A wheeled site machine needs the front cross member of its welded base, which closes the frame between two side members of 30 mm square tube set 440 mm apart on centres, and carries a mast. Measured from the middle of the member, the two mast feet stand on top at 135 mm each side and can each press down with about 700 N, one at a time; a 3 mm hoisting rope passes upright through the member 32 mm to the right, toward a sheave hung directly below. Water and wall slurry run down over it, and 300 are needed a year.

The bar has to finish a frame corner at each end, carry 700 N at a mast foot and let a rope through.

I take 30 x 30 x 2 mm S235 tube, matching the side members, sawn with a 45 degree mitre at each end. It is 470 mm long outside and 410 mm inside, so the corners close without caps. It is powder coated after the frame is welded.

With 700 N on one foot, the bending stress stays under 30 MPa, also at the rope hole.

The rope hole is 12 mm through both walls, which leaves 4.5 mm round a centred 3 mm rope. A second hole mirrors it 32 mm to the left and drains the tube. The pair makes the bar symmetrical, so it fits either way up and cannot be welded in with the rope hole on the wrong side.

The model, in FreeCAD:

```python
"""Front bar."""

import FreeCAD as App
import Part
from FreeCAD import Vector

CART_W = 470
BASE_TUBE = (30, 30, 2, 3)
LIFT_ROPE_X = 32
ROPE_HOLES = (12, 18)  # diameters for one rope and for two; this bar uses only the first
BASE = BASE_TUBE[0]


def rounded_bar(w, h, r, x0, x1):
    """Solid bar along X, centred on the axis, with its long edges rounded."""
    box = Part.makeBox(x1 - x0, w, h, Vector(x0, -w / 2, -h / 2))
    return box.makeFillet(r, [e for e in box.Edges if e.BoundBox.XLength > 1])


def tube(section, start, end, mitres=(False, False)):
    """Rectangular tube along X. Mitred ends leave the short side at +Y."""
    w, h, wall, r = section
    x0, x1 = start - w, end + w
    outer = rounded_bar(w, h, r, x0, x1)
    inner = rounded_bar(w - 2 * wall, h - 2 * wall, r - wall, x0 - 1, x1 + 1)
    a, b = w * mitres[0], w * mitres[1]
    outline = Part.makePolygon([
        Vector(start - a, -w, -h),
        Vector(end + b, -w, -h),
        Vector(end - b, w, -h),
        Vector(start + a, w, -h),
        Vector(start - a, -w, -h),
    ])
    keep = Part.Face(outline).extrude(Vector(0, 0, 2 * h))
    return outer.cut(inner).common(keep)


half = (CART_W - BASE) / 2
bar = tube(BASE_TUBE, -half, half, (True, True))
# one passes the lift rope, the other drains the tube
holes = [
    Part.makeCylinder(ROPE_HOLES[0] / 2, 2 * BASE, Vector(x, 0, -BASE))
    for x in (-LIFT_ROPE_X, LIFT_ROPE_X)
]

result = bar.cut(holes).removeSplitter()
Part.show(result)
```
